Design the main body of a spraying helicopter, 150 a year, used in wet chemical mist. x runs forward from the mast, y left, z up from your underside.

A plate closes the top at z 91, on M5 at x −270, −130, 10, 140, y ±118. Both flanks (y ±102) take legs on M6 at x 172, −300, z 18, 44; spray-boom brackets on M6 at x −268, z 24.4, 48.4; engine plates on M8 at x 212, z 20, 68, which begin at x 198 and rise past the top. Sprayer hangers: M6, x −75, 1, y ±91. Regulator: left flank, M4, x 34, 106, z 40.

Inside sit a battery 105 long, 113 wide, 70 high at (75, −20), on M5 at x 7.5, 142.5, and boards 110 × 100 at (−165, −25) and 70 × 130 at (−268, 0), drilled 5 from their edges; the first stands on M3 studs, the second on M3 standoffs pressed into 4.2 mm holes. All must be reachable from the right. Cables need 28 mm holes at floor (−130, 72) and left flank (−10, 44), and ties on the floor at (−170, −87), (−70, −68), (−130, 42), (−70, 46) and (125, 62). Landing puts 2.9 kN down at the mast.

One folded sheet does this: a 2 mm hat section, 555 long, with flanges turned out to y ±128 under the top plate's screws. 5052-H32 folds at a 2 mm inside radius without cracking, and laser and brake need no tooling of their own at 150 a year.

With the plate on, it is a closed box. On legs 472 apart, 2.9 kN gives about 320 N m; floor and plate, some 90 apart and 200 wide, carry that at about 9 MPa.

Access costs more strength than the load does. Two openings, each 116 wide, go in the right wall only, and the left wall stays nearly whole to carry the shear. The battery's opening runs on through the bottom bend and 10 mm into the floor, so no lip stands in its way. Flat covers on M4, from z 2 up, shut both openings in the wall, but not the slot of 116 × 10 mm that this leaves in the floor, where mist would get in beside the battery. So the designer of the battery's cover is asked for a lip 122 wide, folded in under the floor and reaching 16 mm from the cover's outer face. With a cover of 2 mm sheet, it laps the floor by 4 mm behind the slot and by 3 mm at each end. It begins at x 14, clear of the hanger at x 1, and the frame needs no further hole for it. From x 196 forward the flanges and the top 9 mm of the walls are cut away for the engine plates. The M4 and M5 threads are clinch nuts, as 2 mm is too thin to tap; M6 and M8 screws pass through to nuts inside.

The model, in build123d:

```python
"""Box frame. Its underside lies at z 336 here, not at 0; x and y are as in the brief."""

import math
from build123d import *

FRAME_X, FRAME_Y, FRAME_Z, FLANGE_Y = (-330, 225), 102, 336, 128
SHEET, BEND_R, DECK_T, DECK_Z = 2, 2, 3, 430
FLOOR_Z = FRAME_Z + SHEET
DECK_BOLTS = [(x, s * 118) for x in (-270, -130, 10, 140) for s in (1, -1)]
LEG_X = (172, -300)
POST_BOLT_Z = (354, 380)
PLATE_BOLTS = [(212, 356), (212, 404)]
LOOM_D = 28
FLOOR_HOLE, WALL_HOLE = (-130, 72), (-10, 380)  # for the sprayer's and the regulator's leads
FLOOR_TIES = [(-170, -87), (-70, -68), (-130, 42), (-70, 46), (125, 62)]  # bridges for cable ties
HATCHES, HATCH_W, HATCH_TOP = [(75, FRAME_Z - 10), (-172, 348)], 116, 411  # x and sill, for the battery and the boards
HATCH_BOLTS = [(u, z) for u in (65.5, -65.5) for z in (352, 400)]
ENGINE_X = 196
BEARER_X = (-75, 1)
HANGER_Y = 91
BOOM_PIVOT = (-268, 188, 352)
BATTERY_AT = (HATCHES[0][0], -20)
BATTERY = (113, 105, 70)
CONTROL_AT = (-165, -25)
CONTROL_SIZE = (110, 100)
POWER_AT = (-268, 0)
POWER_SIZE = (70, 130)
BOARD_EDGE = 5
REGULATOR_AT = (70, 376)
UNIT_BOLTS = (-36, 36)
TOP, END, SIDE = Plane.XY, Plane.YZ, Plane.XZ  # a sketch on SIDE is extruded toward -y
ADD = Mode.ADD
CUT = Mode.SUBTRACT
Z = Vector(0, 0, 1)


def outline(points, r=0):
    """A polygon with its corners rounded by r, or by a point's third number."""
    face = Face(Wire.make_polygon([p[:2] for p in points]))
    for u, v, radius in [(*p, r)[:3] for p in points]:
        if radius:
            face = face.fillet_2d(radius, [face.vertices().sort_by_distance((u, v, 0))[0]])
    return face


def rect(u0, u1, v0, v1, r=0):
    return outline([(u0, v0), (u1, v0), (u1, v1), (u0, v1)], r)


def slab(sketch, start, end, on=TOP, mode=ADD):
    """Extrudes a sketch between two levels of a plane."""
    return extrude(on.offset(start) * sketch, amount=end - start, dir=on.z_dir, mode=mode)


def bosses(centres, d, start, end, on=TOP, mode=ADD):
    add([Solid.make_cylinder(d / 2, end - start, Plane(on.from_local_coords((u, v, start)), on.x_dir, on.z_dir)) for u, v in centres], mode=mode)


def holes(centres, d, start, end, on=TOP):
    bosses(centres, d, start, end, on, CUT)


def folded(line, t=SHEET):
    """The section of a sheet folded square, from its middle line."""
    points = [Vector(p) for p in line]
    ways = [(b - a).normalized() for a, b in zip(points, points[1:])]
    faces, r = [], max(BEND_R, t)
    for side in (1, -1):
        face = []
        for p, a, b in zip(points, ways[:1] + ways, ways + ways[-1:]):
            q, turn = p + Z.cross(a + b) * (side * t / 2 / (1 + a.dot(b))), round(a.cross(b).Z) * side
            face.append((q.X, q.Y, {0: 0, 1: r, -1: r + t}[turn]))
        faces += face[::side]
    return outline(faces)


CLINCH = {4: (5.4, 7.9, 2), 5: (6.4, 8.7, 2), 6: (8.7, 11, 4)}  # shank, body, height


def channel(half_width, low, high, flange=0, t=SHEET):
    """The middle line of a U from its outside sizes; with flange, of a hat. high may lie below low."""
    s = math.copysign(t / 2, high - low)
    half = [(half_width - t / 2, low + s), *([(half_width - t / 2, high - s), (flange, high - s)] if flange else [(half_width - t / 2, high)])]
    return [(-u, v) for u, v in half[::-1]] + half


FRAME_LINE = channel(FRAME_Y, FRAME_Z, DECK_Z - DECK_T, FLANGE_Y)
BATTERY_BOLTS = [(BATTERY_AT[0] + s * (BATTERY[1] / 2 + 15), BATTERY_AT[1]) for s in (1, -1)]
HATCH_SCREWS = [(x + u, z) for x, _ in HATCHES for u, z in HATCH_BOLTS]
HANGERS = [(x, s * HANGER_Y) for x in BEARER_X for s in (1, -1)]
POST_BOLTS = [(x, z) for x in LEG_X for z in POST_BOLT_Z]
BRACKET_Z, BRACKET_BOLTS = BOOM_PIVOT[2] - 13.6, [(0, 22), (0, 46)]
REGULATOR_BOLTS = [(REGULATOR_AT[0] + u, REGULATOR_AT[1]) for u in UNIT_BOLTS]


def board_holes(size, at=(0, 0)):
    return [(at[0] + a * (size[0] / 2 - BOARD_EDGE), at[1] + b * (size[1] / 2 - BOARD_EDGE)) for a in (1, -1) for b in (1, -1)]


BOARD_MOUNTS, BOARD_BOLTS = board_holes(CONTROL_SIZE, CONTROL_AT), board_holes(POWER_SIZE, POWER_AT)


def tie_holes(bridges):
    return [(x, y + v) for x, y in bridges for v in (5, -5)]


with BuildPart() as frame:
    slab(folded(FRAME_LINE), *FRAME_X, END)
    slab(rect(ENGINE_X, 240, DECK_Z - 12, 440, 4), -FLANGE_Y, FLANGE_Y, SIDE, CUT)  # room for the engine plates
    holes(DECK_BOLTS, CLINCH[5][0], 400, DECK_Z)
    holes(POST_BOLTS + [(BOOM_PIVOT[0] + x, BRACKET_Z + z) for x, z in BRACKET_BOLTS], 6.6, -FRAME_Y, FRAME_Y, SIDE)
    holes(PLATE_BOLTS, 9, -FRAME_Y, FRAME_Y, SIDE)
    holes(REGULATOR_BOLTS, CLINCH[4][0], -FRAME_Y, 0, SIDE)
    holes([WALL_HOLE], LOOM_D, -FRAME_Y, 0, SIDE)
    for x, sill in HATCHES:
        slab(rect(x - HATCH_W / 2, x + HATCH_W / 2, sill, HATCH_TOP, 6), FRAME_Y - 10, FRAME_Y, SIDE, CUT)
    holes(HATCH_SCREWS, CLINCH[4][0], 0, FRAME_Y, SIDE)
    for centres, d in ((HANGERS, 6.6), (BATTERY_BOLTS, CLINCH[5][0]), (BOARD_BOLTS + tie_holes(FLOOR_TIES), 4.2), (BOARD_MOUNTS, 3.4), ([FLOOR_HOLE], LOOM_D)):
        holes(centres, d, FRAME_Z, FLOOR_Z)

result = frame.part
```
